The starboard wing of a foam aeroplane needs a hard root, to slide against the body's rib. Datum in mm: x to port, y aft from the leading edge, z up from the thrust line.

- Body's rib: contact at x −51; moulding gate at (y 73, z 4); 5 mm hole at (85, 4) for this rib's gate.
- Foam panel: from x −65, 193 long, 21.5 thick; tongues 4 deep at y 8 to 44, 94 to 126.
- At (55, 8): joiner, 8 diameter, passes; spar, 10 diameter, from x −52.1.
- Rear pin: 3 × 24, half inside, at (160, 2.7).
- Plug: 9 long, 11 × 5, at (136, 5.5).
- Latch lever: 14 wide, centred on y 80, z 11.8 to 20, out to x −87.4; swings 10° on a 2 × 18 pin at x −68, z 15.6.
- Spring: 5 diameter, 6.3 long, at x −77, seat z 11.3.
- Sun and dew; 3,000 a year.

The rib is a shallow box that follows the wing's outline, injection-moulded in ASA, which stands sunlight. Its rim is about 1 mm thick at the open edge and thickens toward the end wall, which is 1.1 mm. Two windows lighten the end wall, and a 5 mm hole clears the gate on the body's rib so that the faces close fully. For the same reason this rib's own gate lies at (85, 4), where the body's rib has its hole.

Drafted sleeves hold the spar and the rear pin, and a box grips the plug, so one moulding sets all the distances that must agree when the wing slides home. A cone at the joiner's hole guides the tube in.

The latch needs more length than the rib has. Its channel therefore runs outboard into the foam as a tub with 2.2 mm walls, and a groove in the floor seats the spring. The channel's edges have a bevel that widens by 3° toward the root, so the mould's halves shut on leaning faces there. The pivot hole lies across the mould's pull and is drilled through both sides of the tub.

The model, in CadQuery:

```python
"""Wing rib right."""

import math
import cadquery as cq

EDGE = 3.1  # trailing edges, as thin as bead foam fills
WING = [  # x; leading edge y, trailing edge y; their heights; thickness; camber; trailing edge's thickness
    (31, -7, 199, 2, -2, 23.5, 8, EDGE), (65, 1, 194, 2, -2, 21.5, 7.5, EDGE), (140, 2, 191, 2, -1, 21, 7, EDGE), (248, 5, 187, 2, 0, 20, 6.5, EDGE),
    (410, 13.5, 174, 3, 2.5, 17.5, 5.5, EDGE), (572, 22, 161, 4, 5, 15, 4.5, EDGE), (600, 25, 160, 4.5, 5.5, 14.5, 4, EDGE), (615, 30, 160, 5, 6.5, 13.5, 3.5, 3.2),
    (627, 38, 161, 6, 8.5, 12.5, 3, 3.5), (638, 54, 163, 8.5, 15, 11, 2, 4.4), (646, 88, 164, 14, 22, 9, 1, 5.4), (650, 130, 164, 22, 26.5, 6, 0, 5.6)]
SEAM = 51
BAND_OUT = 65
GLUE = 0.1  # bond line
DRAFT = 1
JOINER_D = 8
SPAR_D = 10
SPAR_Y, SPAR_Z = 55, 8
PIN_Y = 160
PIN_Z = 2.7
PIN_D = 3
PIN_LENGTH = 24
PLUG_Y, PLUG_Z, PLUG = 136, 5.5, (9, 11, 5)
RIB_WALL, RIB_END, RIB_TAPER = 0.95, 1.1, 0.25
CENTRE_GATE = (73, 4)
GATE_RELIEF = 5
RIB_WINDOWS = [(17, 46, -0.5, 12), (93, 127, -0.5, 11)]
LATCH_Y = 80
LATCH_WIDTH = 14
LATCH_OUT = 88
LATCH_TOP = 20
LATCH_THICK = 2.4
LATCH_PIVOT = (68, 15.6)
LATCH_FLOOR = 11.8
LATCH_BEVEL = 3
TUB_WALL = 2.2
SPRING_X = 77
SPRING_D = 5
SPRING_FITTED = 6.3


def between(rows, at):
    """The values of a table at a place, on curves that pass through its rows and never overshoot them."""
    rows = sorted(rows)
    k = min(max(sum(row[0] <= at for row in rows) - 1, 0), len(rows) - 2)
    step = rows[k + 1][0] - rows[k][0]
    t, values = (at - rows[k][0]) / step, []
    for c in range(1, len(rows[0])):
        rates = [(b[c] - a[c]) / (b[0] - a[0]) for a, b in zip(rows, rows[1:])]
        slopes = [rates[0], *(2 * p * q / (p + q) if p * q > 0 else 0 for p, q in zip(rates, rates[1:])), rates[-1]]
        values.append((1 + 2 * t) * (1 - t) ** 2 * rows[k][c] + t * (1 - t) ** 2 * step * slopes[k] + t * t * (3 - 2 * t) * rows[k + 1][c] + t * t * (t - 1) * step * slopes[k + 1])
    return values


def spread(first, last, count):
    return [first + (last - first) * k / (count - 1) for k in range(count)]


CHORD_STATIONS = [(1 - math.cos(t)) / 2 for t in spread(0, 0.85 * math.pi, 13)]
CHORD_STATIONS = [s / CHORD_STATIONS[-1] for s in CHORD_STATIONS]


def foil_point(s, side, front, back, z_front, z_back, thick, camber, edge=EDGE):
    """Chordwise place and height on the upper (1) or lower (-1) face of a NACA four-digit section, at the share s of its chord."""
    half = 5 * thick * (0.2969 * math.sqrt(s) - 0.126 * s - 0.3516 * s**2 + 0.2843 * s**3 - 0.1036 * s**4) + edge / 2 * s
    rise = camber * (1 - ((s - 0.4) / (0.4 if s < 0.4 else 0.6)) ** 2)
    return front + (back - front) * s, z_front + (z_back - z_front) * s + rise + side * half


def foil(*sizes):
    """Points from the trailing edge over the top, round the nose and back underneath."""
    return [foil_point(s, 1, *sizes) for s in CHORD_STATIONS[:0:-1]] + [foil_point(s, -1, *sizes) for s in CHORD_STATIONS]


def curve(points):
    return cq.Edge.makeSpline([cq.Vector(*p) for p in points], parameters=list(range(len(points))))


def closed(points):
    """A curve through the points, shut by a straight trailing edge."""
    return cq.Wire.assembleEdges([curve(points), cq.Edge.makeLine(cq.Vector(*points[-1]), cq.Vector(*points[0]))])


def wing_section(x):
    return closed([(x, y, z) for y, z in foil(*between(WING, x))])


def inset_section(x, inset, at, share=0.965):
    """The wing's section at x, shrunk square to its skin and cut short of the trailing edge, in the plane x = at."""
    sizes, points = between(WING, x), []
    for s, side in [(s * share, 1) for s in CHORD_STATIONS[:0:-1]] + [(s * share, -1) for s in CHORD_STATIONS]:
        (y, z), (y1, z1) = foil_point(s, side, *sizes), foil_point(s + 1e-6, side, *sizes)
        run = math.hypot(y1 - y, z1 - z)
        points.append((at, y + side * inset * (z1 - z) / run, z - side * inset * (y1 - y) / run))
    return closed(points)


def lofted(*sections):
    return cq.Workplane(obj=cq.Solid.makeLoft(list(sections), True))


def wing_rib_room(inset, start=SEAM + RIB_END, end=BAND_OUT + 1):
    return lofted(inset_section(BAND_OUT, inset + RIB_TAPER + 0.2, start, 0.962), inset_section(BAND_OUT, inset + RIB_TAPER + 0.05, end))


def rod_x(d, x0, x1, y, z):
    return cq.Solid.makeCylinder(d / 2, x1 - x0, cq.Vector(x0, y, z), cq.Vector(1, 0, 0))


def drilled(at, d, depth):
    """The hole that a twist drill leaves along y, from 1 ahead of the place where it starts."""
    profile = [(0, -1), (d / 2, -1), (d / 2, depth), (0, depth + 0.3 * d)]
    return cq.Workplane("XY", origin=at).polyline(profile).close().revolve(360, (0, 0, 0), (0, 1, 0))


def plug_window(start, end, grow, draft=DRAFT):
    """The root plug's outline, grown, from one x to another."""
    width, height = PLUG[1] + 2 * grow, PLUG[2] + 2 * grow
    narrowing = 2 * (end - start) * math.tan(math.radians(draft))
    return (
        cq.Workplane("YZ", origin=(start, PLUG_Y, PLUG_Z))
        .rect(width, height)
        .workplane(offset=end - start)
        .rect(width - narrowing, height - narrowing)
        .loft(ruled=True)
    )


def sleeve(d, root, tip, y, z):
    """A drafted boss or core pin along x, of that diameter at its tip."""
    return cq.Solid.makeCone(d / 2 + 0.011 * abs(tip - root), d / 2, abs(tip - root), cq.Vector(root, y, z), cq.Vector(tip - root, 0, 0))


def lead_in(d, way, y, z):
    return cq.Solid.makeCone(d / 2 + 0.8, d / 2 - 0.1, 0.9, cq.Vector(SEAM, y, z), cq.Vector(way, 0, 0))


def rib_windows(gate):
    """Two that lighten the end wall, and the relief for the other rib's gate."""
    windows = [
        cq.Workplane("YZ", origin=(SEAM - 3, (y0 + y1) / 2, (z0 + z1) / 2)).rect(y1 - y0, z1 - z0).extrude(6).edges("|X").fillet(4)
        for y0, y1, z0, z1 in RIB_WINDOWS
    ]
    return [*windows, rod_x(GATE_RELIEF, SEAM - 3, SEAM + 3, *gate)]


def latch_floor(x):
    return LATCH_FLOOR + (x - SEAM) * 0.012


def latch_tub(grow, bottom, top, start=SEAM, centre=LATCH_OUT - LATCH_WIDTH / 2):
    """The lever's round-ended outline, grown, widening toward the root, between two heights that close in outboard."""
    half, lean = LATCH_WIDTH / 2 + grow, (centre - start) * 0.012
    heights = (
        cq.Workplane("XZ")
        .polyline([(SEAM - 10, bottom - 0.12), (SEAM + 50, bottom + 0.6), (SEAM + 50, top - 0.6), (SEAM - 10, top + 0.12)])
        .close()
        .extrude(-120)
    )
    return (
        cq.Workplane("XY")
        .moveTo(centre, LATCH_Y + half)
        .lineTo(start, LATCH_Y + half + lean)
        .lineTo(start, LATCH_Y - half - lean)
        .lineTo(centre, LATCH_Y - half)
        .threePointArc((centre + half, LATCH_Y), (centre, LATCH_Y + half))
        .close()
        .extrude(40)
        .intersect(heights)
    )


def latch_rim(x):
    return LATCH_TOP + 0.4 - (x - SEAM) * 0.012


def latch_bevel():
    """The channel's edges are bevelled, the wider toward the root, so that the mould shuts there at an angle"""
    centre, sections = LATCH_OUT - LATCH_WIDTH / 2, []
    for x in (SEAM - 1, centre):
        half, top = LATCH_WIDTH / 2 + 0.3 + (centre - x) * math.tan(math.radians(LATCH_BEVEL)), latch_rim(x)
        side = [(half - 3, top - 1.5), (half, top), (half, 28)]
        sections.append(cq.Wire.makePolygon([cq.Vector(x, LATCH_Y + y, z) for y, z in (*side, *[(-y, z) for y, z in side[::-1]])], close=True))
    return lofted(*sections)


def wing_rib_mouths():
    """What opens toward the root: the lever's channel, the spring's groove in its floor, and the joiner's lead-in."""
    seat = LATCH_TOP - LATCH_THICK - SPRING_FITTED - (latch_floor(SPRING_X) - LATCH_FLOOR)
    channel = latch_tub(0.3, LATCH_FLOOR, 30, SEAM - 1).faces("<Z").edges().fillet(RIB_END / 2)
    groove = latch_tub((SPRING_D - LATCH_WIDTH) / 2 + 0.2, seat, 29, SEAM - 1, SPRING_X).faces("<Z").edges().fillet(0.3)
    return [channel, groove, latch_bevel(), lead_in(JOINER_D + 0.3, 1, SPAR_Y, SPAR_Z)]


def make_wing_rib_left():
    wall = SEAM + RIB_END
    room = (
        wing_rib_room(RIB_WALL)
        .cut(sleeve(SPAR_D + 2.8, wall - 0.5, BAND_OUT - 0.5, SPAR_Y, SPAR_Z))
        .faces("<X").edges().fillet(RIB_END / 2)
    )
    rib = (
        lofted(wing_section(SEAM), inset_section(BAND_OUT, RIB_TAPER, BAND_OUT, 1))
        .cut(room)
        .union(sleeve(PIN_D + 2.4, wall - 0.5, SEAM + PIN_LENGTH / 2, PIN_Y, PIN_Z))
        .union(plug_window(wall - 0.5, wall + 2.9, 1.3))
        .union(latch_tub(0.3 + TUB_WALL, LATCH_FLOOR - 2, latch_rim(SEAM)))
    )
    for hole in (*wing_rib_mouths(), *rib_windows(CENTRE_GATE), rod_x(JOINER_D + 0.3, SEAM, BAND_OUT, SPAR_Y, SPAR_Z), sleeve(SPAR_D + GLUE, BAND_OUT, wall, SPAR_Y, SPAR_Z),
                 sleeve(PIN_D + 0.05, BAND_OUT, SEAM, PIN_Y, PIN_Z), plug_window(SEAM, SEAM + PLUG[0], GLUE / 2, -DRAFT)):
        rib = rib.cut(hole)
    return rib.cut(drilled((LATCH_PIVOT[0], LATCH_Y - 9.7, LATCH_PIVOT[1]), 2.05, 19.45))


result = make_wing_rib_left().mirror("YZ")
```
